Two hydraulic jacks tip a saw table. Under the table, each jack's rod ends in an eye that is held by a pin between two of these parts.

- Table side: flat underside of a steel tube, 80 mm wide with a 6 mm wall. The pin's axis lies 45 mm below it, under the tube's middle.
- Rod eye: 30 mm wide, 60 mm across, on a 30 mm pin. The two parts stand 36 mm apart, inside to inside.
- Each jack pushes with up to 37.4 kN. As the table tips, the push can come within 14° of the tube's underside, across the tube.
- The eye turns on the pin while the table tips through 80°.
- Both pin holes must line up.
- Outdoor-like wet conditions.
- 80 parts a year.

Each part takes half a jack's push, 18.7 kN, in its own plane. A flat plate is right for that: 15 mm S235, cut by laser and welded on edge under the tube.

The root is 60 mm long, within the tube's 80 mm. With the push taken as parallel to the tube's underside, the 45 mm lever bends the root with 842 N m on 15 × 60²/6 = 9,000 mm³, about 94 MPa. The pin presses on 30 × 15 mm with 42 MPa. Beside the hole, some 32 × 15 mm of steel is left, at about 39 MPa.

The lower end is rounded about the pin with 32 mm of height below its axis, which leaves 17 mm of steel under the hole and no corner to catch on. Welding pulls plates out of line, so the 30 mm holes are reamed together afterwards, in one pass through both parts. They are masked when the table is painted.

The part in build123d (millimetres):

```python
"""Rod lug, about its pin's axis; the tube's underside lies at y = 45."""

from build123d import *

SEAT = 2
PLINTH_H = 50
BASE_T = 20
DRUM_H = 229
DECK_T = 25
DRUM_Z = PLINTH_H + BASE_T
DECK_Z = DRUM_Z + DRUM_H
RING_H = 55
DECK_TOP = DECK_Z + DECK_T
RING_Z = DECK_TOP - SEAT
TURN_T = 25
TURN_Z = RING_Z + RING_H - SEAT
FRAME_WALL = 8  # of the frame under the table, not of the tube that carries the lugs
FRAME_TUBE = (80, 120, FRAME_WALL)
FRAME_LOW = TURN_Z + TURN_T
FRAME_TOP = FRAME_LOW + FRAME_TUBE[1]
REST_T = 15
PIN_D = 30
LUG_T = 15
LUG_R = 32
JACK_EYE = (230, 490)
TOP_LOW = FRAME_TOP + REST_T
UP = Rot(0, 0, 0)


def outline(*corners, on=Plane.XY):
    """A closed sketch through its corners; a third number rounds that corner."""
    with BuildSketch(on) as sketch:
        with BuildLine():
            Polyline(*[c[:2] for c in corners], close=True)
        make_face()
        for x, y, radius in [c for c in corners if len(c) == 3]:
            fillet(sketch.vertices().sort_by_distance((x, y, 0))[0], radius)
    return sketch.sketch


def raise_plate(sketch, thickness):
    extrude(sketch, amount=thickness, dir=(0, 0, 1))


def drill(points, d, face=UP, depth=None):
    with Locations(face), Locations(*points):
        Hole(d / 2, depth)


drop = TOP_LOW - JACK_EYE[1]

with BuildPart() as lug:
    raise_plate(outline((-30, drop), (-LUG_R, -LUG_R, LUG_R - 3), (LUG_R, -LUG_R, LUG_R - 3), (30, drop)), LUG_T)
    drill([(0, 0)], PIN_D)

result = lug.part
```
